- Anchors a robot's pedestal to a concrete slab, and stays in place if the pedestal is taken away.
- Room on the floor: 1,700 x 1,700 mm.
- The pedestal's foot is 1,216 mm across, with an 800 mm hole in its middle, and centred on the plate. Its M20 bolts come down at x ±552 with y -380, 0, 380, and at y ±552 with x -380, 0, 380, measured from the centre.
- Three blocks that locate the foot are held by M12 bolts at x = 628.5, y -400, 0 and 400.
- Twelve slab anchors each need a 36 mm hole and must be reachable with the pedestal standing.
- The pedestal's cable shelf juts out to x -661 between y -170 and 4, 147 mm above the plate.
- Load: 20.6 kN m overturning in any direction; 27 kN of weight.
- Yearly need: 300. People walk round it, and the floor gets wet at times.

With 27 kN of weight, 20.6 kN m shifts the load 0.76 m off centre, so a plate of this size would tip without its anchors. I use S235 plate, 25 mm thick and 1,470 mm square, laser-cut, tapped and painted.

The anchors stand in two rows of six at x ±680, outside the pedestal's foot, where a spanner reaches them all, and a drill all but one. They are 264 mm apart. The cable shelf ends 19 mm from the axis of the anchor at x -680, y -132, too near for a drill's body, so that hole is drilled before the pedestal is set; a spanner reaches it under the shelf. Ignoring the weight, a corner anchor takes about 5.6 kN when the arm pulls along the rows.

The plate's thickness gives the M20 bolts up to 1.25 diameters of thread, so no nuts are needed underneath. The three M12 threads also go right through.

A 700 mm centre hole saves about 75 kg where nothing bears on the plate. The upper outline and the mouths of the anchor holes are broken by 0.5 mm.

The model, in CadQuery:

```python
"""Floor plate."""

import cadquery as cq

EDGE_BREAK = 0.5


def grid(us, vs):
    return [(u, v) for u in us for v in vs]


ORIGIN = (0, 0)

PLATE = 25
FLOOR_PLATE = 1470
FOOT_PLATE = 1216
ANCHOR_D, ANCHORS = 36, grid((-680, 680), range(-660, 661, 264))
FOOT_BOLTS = grid((-552, 552), (-380, 0, 380)) + grid((-380, 0, 380), (-552, 552))
BLOCK_SIZE = (40, 64, 20)
BLOCK_BOLTS = grid((FOOT_PLATE / 2 + BLOCK_SIZE[0] / 2 + 0.5,), (-400, 0, 400))

plate = (
    cq.Workplane("XY")
    .box(FLOOR_PLATE, FLOOR_PLATE, PLATE, centered=(True, True, False))
    .edges("|Z")
    .fillet(15)
    .faces(">Z")
    .edges()
    .chamfer(EDGE_BREAK)
)

result = (
    plate.faces(">Z")
    .workplane(origin=(0, 0, PLATE))
    .pushPoints([ORIGIN])
    .hole(700)
    # anchor holes
    .pushPoints(ANCHORS)
    .cskHole(ANCHOR_D, ANCHOR_D + 2 * EDGE_BREAK, 90)
    # pedestal bolts
    .pushPoints(FOOT_BOLTS)
    .hole(20)
    # locating blocks
    .pushPoints(BLOCK_BOLTS)
    .hole(12)
)
```
